The rear end of a closed, fanless motor needs a shield that carries the rotor's bearing and forms the floor of the terminal room. Measure z outward from the end of the motor's shell, which is 95 mm outside and 81 mm inside, with four M3 threads on 88 mm. The shell is anodised, but its end face is bare.

The bearing is 32 × 10 mm, from z = −5 to 5. A wave washer behind it takes 1.6 mm and presses with 50 N. A round cover, 66 mm inside and 72 mm outside, seats at z = 11, held by two M4 screws on 54 mm. Under it sit a terminal strip, with two M2.5 screws 24 mm apart about the axis, and an M4 earth screw. Five thin motor leads pass through in a 10 mm grommet. The shield must connect the shell to earth. It gets hosed and reaches about 100 °C. 200 a year.

The shield is turned from 6061. The spigot for the shell and the bearing seat are cut in one chucking, so the rotor stays centred. It is left bare, because an anodised face would insulate the shell from the earth screw.

The spigot enters the shell by 6 mm. Its 2 mm O-ring lies inside the M3 screws, which then need no seals. A second spigot, 66 mm across with its own O-ring, takes the cover.

The bearing seat is blind and ends at z = 6.6, which leaves the washer its 1.6 mm. I put the terminal floor at z = 17 because the strip's two M2.5 holes stand right over the bearing. They are drilled about 8 mm deep and still leave 2 mm of floor.

The grommet's hole lies 24 mm from the axis and clears the bearing seat by 3 mm.

The model, in FreeCAD:

```python
"""Rear shield."""

import math
import FreeCAD as App
import Part
from FreeCAD import Vector

SHELL_L, REAR_T = 132, 11
EDGE, LEAD_IN = 0.5, 1  # chamfers
PILOT = 0.03  # play of a spigot
PITCH = {2.5: 0.45, 3: 0.5, 4: 0.7, 5: 0.8, 6: 1, 8: 1.25}
CLEAR = {3: 3.4, 4: 4.5, 5: 5.5, 6: 6.6}
POINT = math.tan(math.radians(20))  # rise of a 140 degree drill's point
ORING_DEEP = 1.5
ORING_GROOVE = 2.7
BEARINGS = {
    "6009": (45, 75, 16), "7203": (17, 40, 12), "7202": (15, 35, 11), "6005": (25, 47, 12), "6004": (20, 42, 12), "6003": (17, 35, 10), "6201": (12, 32, 10)}


def ring_groove(register, z):
    """O-ring groove in a spigot."""
    return register - 2 * ORING_DEEP, z, ORING_GROOVE


MOTOR_D = 95
SHELL_BORE = 81
REAR_SPIGOT = 6
SHIELD_PCD = 88
END_BEARING_AT = SHELL_L - REAR_SPIGOT + LEAD_IN
WAVE_H = 1.6
END_BEARING_END = END_BEARING_AT + BEARINGS["6201"][2]
WAVE_FLOOR, TERMINAL_FLOOR = END_BEARING_END + WAVE_H - SHELL_L, REAR_T + 6
COVER_BORE = 66
COVER_PCD = 54
COVER_THREAD = 8.5
REAR_SHIELD_OUTSIDE = [(SHELL_BORE - PILOT, -REAR_SPIGOT, 0), (MOTOR_D, 0, REAR_T, 0.3, EDGE), (COVER_BORE - PILOT, REAR_T, TERMINAL_FLOOR)]
REAR_SHIELD_INSIDE = [(32, -REAR_SPIGOT, WAVE_FLOOR, EDGE, 0)]
REAR_SHIELD_GROOVES = [ring_groove(SHELL_BORE, -4.5), ring_groove(COVER_BORE, REAR_T + 1.8)]
EARTH_AT = (-21, -17)
GROMMET_AT = (0, 24)
GROMMET_D = 10
POLE_PITCH = 8
STRIP_THREAD = 6.5


def polar(r, angle):
    return r * math.cos(math.radians(angle)), r * math.sin(math.radians(angle))


def circle_of(pcd, count, start=0):
    return [polar(pcd / 2, start + 360 * k / count) for k in range(count)]


def contour(steps, inside=False):
    """The corners (r, z) of a turned outside or bore, with a chamfer on each edge that stands out."""
    side, points = -1 if inside else 1, []
    for k, (d, z0, z1, *chamfers) in enumerate(steps):
        rises = [side * (d - steps[n][0]) / 2 if 0 <= n < len(steps) else math.inf for n in (k - 1, k + 1)]
        c0, c1 = (max(min(c, rise), 0) for c, rise in zip(chamfers or (EDGE, EDGE), rises))
        for point in (d / 2 - side * c0, z0), (d / 2, z0 + c0), (d / 2, z1 - c1), (d / 2 - side * c1, z1):
            if not points or math.dist(point, points[-1]) > 1e-6:
                points.append(point)
    return points


def turned(points):
    """Solid of revolution about Z from the corners (r, z) of its half section."""
    corners = [Vector(r, 0, z) for r, z in points]
    face = Part.Face(Part.makePolygon(corners + corners[:1]))
    return face.revolve(Vector(0, 0, 0), Vector(0, 0, 1), 360)


def tap_drill(d):
    return round(d - PITCH[d] + 0.001, 1)


def drill_depth(d, thread):
    return thread + 3 * PITCH[d]


def tapped_hole(d, thread):
    """Cutter for a blind tapped hole, from z = 0 down."""
    r, depth = tap_drill(d) / 2, drill_depth(d, thread)
    return turned([(0, 0), (d / 2, 0), (d / 2, -thread), (r, -thread), (r, -depth), (0, -depth - r * POINT)])


SHIELD_SCREWS_AT, COVER_SCREWS_AT = circle_of(SHIELD_PCD, 4, 45), circle_of(COVER_PCD, 2)
STRIP_SCREWS_AT = [(side * 1.5 * POLE_PITCH, 0) for side in (-1, 1)]

# where it is solid, the contour runs along the axis
shield = turned([
    *contour(REAR_SHIELD_OUTSIDE),
    (0, TERMINAL_FLOOR), (0, WAVE_FLOOR),
    *reversed(contour(REAR_SHIELD_INSIDE, inside=True))])

for floor, z, width in REAR_SHIELD_GROOVES:
    ring = Part.makeCylinder(floor / 2 + 10, width, Vector(0, 0, z))
    shield = shield.cut(ring.cut(Part.makeCylinder(floor / 2, width, Vector(0, 0, z))))

for x, y in SHIELD_SCREWS_AT:
    shield = shield.cut(Part.makeCylinder(CLEAR[3] / 2, REAR_T, Vector(x, y, 0)))

shield = shield.cut(Part.makeCylinder(GROMMET_D / 2, TERMINAL_FLOOR + REAR_SPIGOT, Vector(*GROMMET_AT, -REAR_SPIGOT)))
shield = shield.cut(Part.makeCone(GROMMET_D / 2, GROMMET_D / 2 + EDGE, EDGE, Vector(*GROMMET_AT, TERMINAL_FLOOR - EDGE)))

for points, d, depth in ([*COVER_SCREWS_AT, EARTH_AT], 4, COVER_THREAD), (STRIP_SCREWS_AT, 2.5, STRIP_THREAD):
    hole = tapped_hole(d, depth)
    for x, y in points:
        shield = shield.cut(hole.translated(Vector(x, y, TERMINAL_FLOOR)))

result = shield
Part.show(result)
```
